The upright on the opening side of a cabinet door carries the handle, a panel edge and the closing magnet. It spans 505 mm between door corners 25 mm wide and 22 mm deep, whose plugs measure 22 x 19 mm. All positions are from its outer edge, front face and mid-length. A 5 mm panel with a 2 mm seal lies 1.5 to 8.5 mm behind the front face, its edge 28 mm from the outer edge. Two M4 cap screws, with heads 7 mm across, hold the handle from behind, 17.5 mm in and 26 and 154 mm above mid-length. On the back, a gasket covers 1 to 10 mm and a magnetic tape 12 to 25 mm. The tape holds with 60 N; the user pulls with up to 45 N. The corners' outer front edges are rounded to 8 mm. One thousand are made a year.

A long, straight part with a groove and a flat back suits an extrusion in 6063-T6, anodised. The hollow section is 25 x 22 mm with 1.5 mm walls, and its outer front edge has the corners' 8 mm radius. A 45 N pull at mid-span bends it by about 0.2 mm, so the gasket's squeeze stays nearly even.

Two fins, 10 mm high and 7 mm apart, take the panel and its seal and lap the panel by 7 mm. The fins are mitred at 45°, while the tube's ends are square and seat on the corners.

The handle screws pass 4.5 mm holes in the front wall. Opposite each, a 7.5 mm hole in the back lets the 7 mm head and its key into the tube. These larger holes span 13.75 to 21.25 mm from the outer edge, so the magnetic tape covers them fully.

The model, in CadQuery:

```python
"""Handle stile."""

import cadquery as cq

SIZE = 555  # the door's height, with its corners
TUBE = 25
WALL = 1.5
FIN = 10  # height of the fins that hold a pane
GROOVE = 7
GROOVE_BACK = GROOVE + 2 * WALL
TIP_R = 0.5
BAR_L = SIZE - 2 * TUBE
DOOR_T = 22
DOOR_R = 8
HANDLE_CENTRES = 128
HANDLE_RISE = 90  # above the door's middle
HANDLE_U = (TUBE + FIN) / 2  # from the door's edge
HANDLE_HOLE, HANDLE_ACCESS = 4.5, 7.5  # the heads are bedded in sealant; the magnetic tape covers the larger holes
CORNER = (False, False, True)


def tube_outline(inset=0):
    """A tube's outline, its outer corner at the origin; inset gives its bore."""
    return (
        cq.Workplane("XY")
        .box(TUBE - 2 * inset, DOOR_T - 2 * inset, BAR_L, centered=CORNER)
        .translate((inset, inset, 0))
    )


def round_edges(body, outer_r):
    return body.edges("|Z and (not <XY)").fillet(TIP_R).edges("|Z and <XY").fillet(outer_r)


def door_bar():
    """A tube with one pair of fins for the pane, the front fin flush with the tube's front face."""
    fin = cq.Workplane("XY").box(FIN, WALL, BAR_L, centered=CORNER)
    bar = (
        tube_outline()
        .union(fin.translate((TUBE, 0, 0)))
        .union(fin.translate((TUBE, WALL + GROOVE, 0)))
    )
    bore = round_edges(tube_outline(WALL), DOOR_R - WALL)
    return round_edges(bar, DOOR_R).cut(bore)


mitre = (
    cq.Workplane("XZ")
    .polyline([(TUBE, BAR_L / 2), (TUBE + FIN, BAR_L / 2 - FIN), (TUBE + FIN, BAR_L / 2)])
    .close()
    .extrude(-(GROOVE_BACK + TIP_R))
)

handle_points = [(HANDLE_U, HANDLE_RISE + s * HANDLE_CENTRES / 2) for s in (-1, 1)]
handle_holes = (
    cq.Workplane("XZ")
    .pushPoints(handle_points)
    .circle(HANDLE_HOLE / 2)
    .extrude(-WALL)
)
access_holes = (
    cq.Workplane("XZ", origin=(0, DOOR_T, 0))
    .pushPoints(handle_points)
    .circle(HANDLE_ACCESS / 2)
    .extrude(WALL)
)

result = (
    door_bar()
    .cut(mitre)
    .cut(mitre.mirror("XY"))
    .cut(handle_holes)
    .cut(access_holes)
)
```
